A plug-in contact of a drawout breaker grips a flat copper bar with two rows of six loose fingers. Design the spring that presses one row inward.

- Datum: the plane of the fingers' backs, at the middle of the frame that holds them.
- The fingers are 7.94 mm thick, stacked at 8.2 mm pitch. Their backs are flat to 28 mm either side of the frame, where a shoulder 3 mm high begins.
- The spring reacts on the wall of the frame's window, 8 mm out from the datum. The frame is 4.76 mm thick and the window 49.2 mm high.
- Each finger touches copper at both ends, 34 mm either side of the frame, and needs about 20 N at each.
- Every finger must follow its own surface.
- The contact carries 1600 A and runs warm, indoors.
- 4,800 a year.

Twelve finger ends need separate pressure from one part, so the spring is a comb. A bowed leaf rests its middle on the frame, and slits 1 mm wide divide each of its two flanks into six tongues, one for each finger end. The middle stays whole and keeps them together.

The leaf is 0.76 mm thick and its tongues at least 7.2 mm wide. They are bent 1.5 mm higher than they sit. At 22.6 mm from the frame each gives about 3 × 190,000 × 0.263 × 1.5/22.6³ = 19.5 N. The bending stress is near 640 MPa, which spring-hard 301 bears and mild steel would not. Being stainless, it needs no plating.

The tongues end in flat pads 27 mm from the middle, 1 mm inside the fingers' shoulders, so the spring cannot slide out lengthwise. At 48.9 mm high it fits the window with 0.3 mm to spare. The blank and its slits are laser-cut, then bent four times.

The model, in CadQuery:

```python
"""Cluster spring, slit into a tongue for each finger end.

It is drawn as it sits, 8 high. Bend it 1.5 higher, to 9.5 overall, or it presses on nothing.
x runs outward from the middle of the copper bar, so the fingers' backs lie at x = 30.
y runs along the fingers, from the middle of the frame.
"""

import math
import cadquery as cq

GA22 = 0.76
SIDES = (-1, 1)
CLUSTER_FINGERS = 6
CLUSTER_PITCH = 8.2
CLUSTER_WINDOW = (16.5, 38)
CLUSTER_BACK = 30

low, high = CLUSTER_BACK + GA22 / 2, CLUSTER_WINDOW[1] - GA22 / 2
bend_radius = 4

# The sheet's two faces meet at mitred corners, this far along from the middle line's
mitre = GA22 / 2 * math.tan(math.atan2(high - low, 19) / 2)
back, front = low - GA22 / 2, high + GA22 / 2
under = [
    (back, -27), (back, -23 + mitre), (high - GA22 / 2, -4 + mitre),
    (high - GA22 / 2, 4 - mitre), (back, 23 - mitre), (back, 27),
]
over = [
    (low + GA22 / 2, 27), (low + GA22 / 2, 23 + mitre), (front, 4 + mitre),
    (front, -4 - mitre), (low + GA22 / 2, -23 - mitre), (low + GA22 / 2, -27),
]


def at_bend(edge, *places):
    """Whether an edge is a bend's corner at one of these heights, not an end of the sheet."""
    c = edge.Center()
    return abs(c.y) < 26 and any(abs(c.x - x) < 0.01 for x in places)


leaf = (
    cq.Workplane("XY")
    .polyline(under + over)
    .close()
    .extrude(CLUSTER_FINGERS * CLUSTER_PITCH / 2 - 0.15, both=True)
)
# Outsides of the bends, then insides
leaf = leaf.edges("|Z").filter(lambda e: at_bend(e, back, front)).fillet(bend_radius + GA22)
leaf = (
    leaf.edges("|Z")
    .filter(lambda e: at_bend(e, low + GA22 / 2, high - GA22 / 2))
    .fillet(bend_radius)
)

# Slits between the tongues, open at the ends of the sheet
for s in SIDES:
    flank = cq.Plane(
        origin=(high, s * 4, 0),
        xDir=(low - high, s * 19, 0),
        normal=(19, s * (high - low), 0),
    )
    slits = (
        cq.Workplane(flank)
        .center((5 + 30) / 2, 0)
        .rarray(1, CLUSTER_PITCH, 1, CLUSTER_FINGERS - 1)
        .slot2D(30 - 5 + 1, 1)
        .extrude(4, both=True)
    )
    leaf = leaf.cut(slits)

result = leaf
```
